Two distance sensors watch the wall from above and below a moving print head, and each needs a bracket, 600 a year in all. The bracket stands on a flat face with two M4 screw positions on its centreline, 16 and 30 mm behind the plane where the sensor is held; the sensor has an M18 × 1 barrel, lies parallel to that face, looks forwards, and is gripped by two nuts 24 mm across flats and 4 mm thick. A notch in the head's cover leaves 32 mm of width, and the sensor with its plug weighs 45 g and travels at 0.6 m/s.

The load is trivial, so access and clearance shape this part. It is an L of 3 mm steel, laser-cut and bent once, 30 mm wide to pass the 32 mm notch with 1 mm on each side.

The upright has an 18.4 mm hole for the barrel, with 5.8 mm of steel left beside it. Its centre is 23 mm above the foot's underside: the nut's corners reach 13.9 mm from the axis, so they stay 3 mm above the bend's inside radius, which ends at 6 mm. The foot has two 4.5 mm holes, 16 and 30 mm behind the upright's front face. The barrel's underside is 14 mm up and clears the screw heads below it.

The bracket is symmetrical about its centreline, so one piece serves above and, turned over, below. It is powder-coated white.

The part in CadQuery (millimetres):

```python
"""Sensor bracket."""

import cadquery as cq

CLEAR = {3: 3.4, 4: 4.5, 5: 5.5, 6: 6.6, 8: 9.0}
BRACKET_T = 3
SENSOR_Y = -108
SENSOR_RISE = 23
SENSOR_SCREWS = (-124, -138)
SENSOR_BRACKET_W = 30

t, w = BRACKET_T, SENSOR_BRACKET_W / 2
foot_end = SENSOR_SCREWS[1] - SENSOR_Y - 7
top = SENSOR_RISE + w

# The bent sheet in profile, with an inside radius of t
bracket = (
    cq.Workplane("YZ")
    .moveTo(foot_end, 0)
    .lineTo(-2 * t, 0)
    .tangentArcPoint((2 * t, 2 * t))
    .lineTo(0, top)
    .lineTo(-t, top)
    .lineTo(-t, 2 * t)
    .tangentArcPoint((-t, -t))
    .lineTo(foot_end, t)
    .close()
    .extrude(w, both=True)
)

# Screw holes in the foot
screws = (
    cq.Workplane("XY")
    .pushPoints([(0, y - SENSOR_Y) for y in SENSOR_SCREWS])
    .circle(CLEAR[4] / 2)
    .extrude(t)
)

# Sensor hole in the upright flange
sensor = cq.Workplane("XZ").center(0, SENSOR_RISE).circle(18.4 / 2).extrude(t)

result = bracket.cut(screws).cut(sensor)
```
